Sensor leads cross from the robot side of a tool to a circuit board on its flank. This piece holds them in order and takes any tug before the plugs do. Datum: tool mid-length, on the robot-side edge of a 4 mm side plate; x along, y toward the robot, mm.
- Side plate: M3 threads at x = ±14, y = −5, reached from outside. The edge of a frame lies level with the plate's inner face. A window in the plate begins at y = −11.
- Circuit board: 5 mm off the plate's outer face, over x = ±35 and y = 0 to −44. Its nearest spacers, 6 mm across, stand at x = ±31, y = −5; its soldered pins begin at y = −12.
- Cables: eighteen leads of 2.6 mm and two cables of 4 mm, crossing at about y = 35, the thick ones together at the left end, seen from outside with the robot above.
- Room along x: 127 between two arms.
- A straight strip, held by M3 screws, will press the cables in by a tenth, with about 100 N in all.
- Five a year.

Twenty cables need a long head, while the side plate offers only a short seat, so the comb is a T. The head is 122 mm long and 12 mm deep, and its face lies at y = 37. The stem is 44 mm wide, with R4.5 where it joins the head.

The foot is 4.5 mm thick on the outside of the plate, which leaves 0.5 mm under the circuit board. Above the plate's edge the comb thickens inward to 7.5 mm. That 3 mm step sits on the edge and takes the push of the strip's side; the two countersunk M3 screws hold the comb against a tug along the cables.

Leads get notches 3 mm wide and 2.3 mm deep at 5.2 mm pitch. The two cables get 4 × 3.6 mm. Both depths are about a tenth under the cable, which sets the squeeze. Under the deepest notch 8.4 mm of metal remains, so the head stays straight. M3 threads for the strip lie outside the notches, at ±56.5 mm. Milled from 6061-T6. The notches have a 0.3 mm edge break at both ends and along their mouths, since sharp edges would bite into the squeezed cables.

The model, in CadQuery:

```python
"""Right comb.

Here y runs away from the robot and the plate's edge is at y = 8 (FRAME_T), so y is 8 less the brief's y.
z = 0 is the comb's outer face, and the thick cables lie at +x.
"""

import cadquery as cq

SIDES = (-1, 1)
CLEARANCE = {3: 3.4, 4: 4.5, 5: 5.5, 6: 6.6}
PITCH = {3: 0.5, 4: 0.7, 5: 0.8, 6: 1.0}
SINK = {3: 6.8, 5: 11.3}  # countersinks for ISO 10642
FRAME_T = 8
COMB_L, COMB_T, COMB_FRONT, COMB_BACK = 122, 7.5, -29, -17
COMB_STEM_W, COMB_FOOT_T, COMB_FOOT_Y, COMB_R = 44, 4.5, 18, 4.5
COMB_FIXINGS = [(-14, 13), (14, 13)]
STRIP_SCREW_ROW = 56.5
STRIP_THREAD = 6
NOTCH_PITCH, FIRST_NOTCH, LEADS, TAIL_ROWS = 5.2, 51, 18, (-50.5, -44)
LEAD_ROWS = [FIRST_NOTCH - j * NOTCH_PITCH for j in range(LEADS)]
LEAD_NOTCH, TAIL_NOTCH = (3, 2.3), (4, 3.6)  # width and depth, a tenth under the cable
NOTCH_EDGE = 0.3  # edge break that spares the squeezed cables


def drilled_depth(size, thread):
    return thread + 1.5 * PITCH[size]


def comb_blank():
    half = [(COMB_L / 2, COMB_FRONT), (COMB_L / 2, COMB_BACK), (COMB_STEM_W / 2, COMB_BACK), (COMB_STEM_W / 2, COMB_FOOT_Y)]
    inner_corners = cq.selectors.BoxSelector(
        (-COMB_STEM_W / 2 - 1, COMB_BACK - 1, -COMB_T), (COMB_STEM_W / 2 + 1, COMB_BACK + 1, 0)
    )
    return (
        cq.Workplane("XY")
        .polyline(half + [(-x, y) for x, y in reversed(half)])
        .close()
        .extrude(-COMB_T)
        .edges("|Z")
        .edges(inner_corners)
        .fillet(COMB_R)
    )


hand = 1

# the step sits on the edge of the side plate
step = (
    cq.Workplane("XY")
    .box(COMB_STEM_W, COMB_FOOT_Y, COMB_T - COMB_FOOT_T, centered=(True, False, False))
    .translate((0, FRAME_T, -COMB_T))
)
comb = comb_blank().cut(step)
comb = comb.pushPoints(COMB_FIXINGS).cskHole(CLEARANCE[3], SINK[3], 90)

for rows, (w, depth) in ((LEAD_ROWS, LEAD_NOTCH), (TAIL_ROWS, TAIL_NOTCH)):
    comb = comb.pushPoints([(-hand * row, COMB_FRONT) for row in rows]).rect(w, 2 * depth).cutBlind(-COMB_T)

ends = comb.edges("#Z").filter(lambda e: NOTCH_EDGE < e.Center().y - COMB_FRONT < TAIL_NOTCH[1] + NOTCH_EDGE)
mouths = comb.edges("|Z").edges("<Y").filter(lambda e: abs(e.Center().x) < COMB_L / 2 - 1)  # without the corners of the head
comb = comb.newObject(ends.vals() + mouths.vals()).chamfer(NOTCH_EDGE)

# threads for the strip, each with its core hole drilled deeper
result = (
    comb.copyWorkplane(cq.Workplane("XZ", origin=(0, COMB_FRONT, -COMB_T / 2)))
    .pushPoints([(s * STRIP_SCREW_ROW, 0) for s in SIDES])
    .cboreHole(3 - PITCH[3], 3, STRIP_THREAD, drilled_depth(3, STRIP_THREAD))
)
```
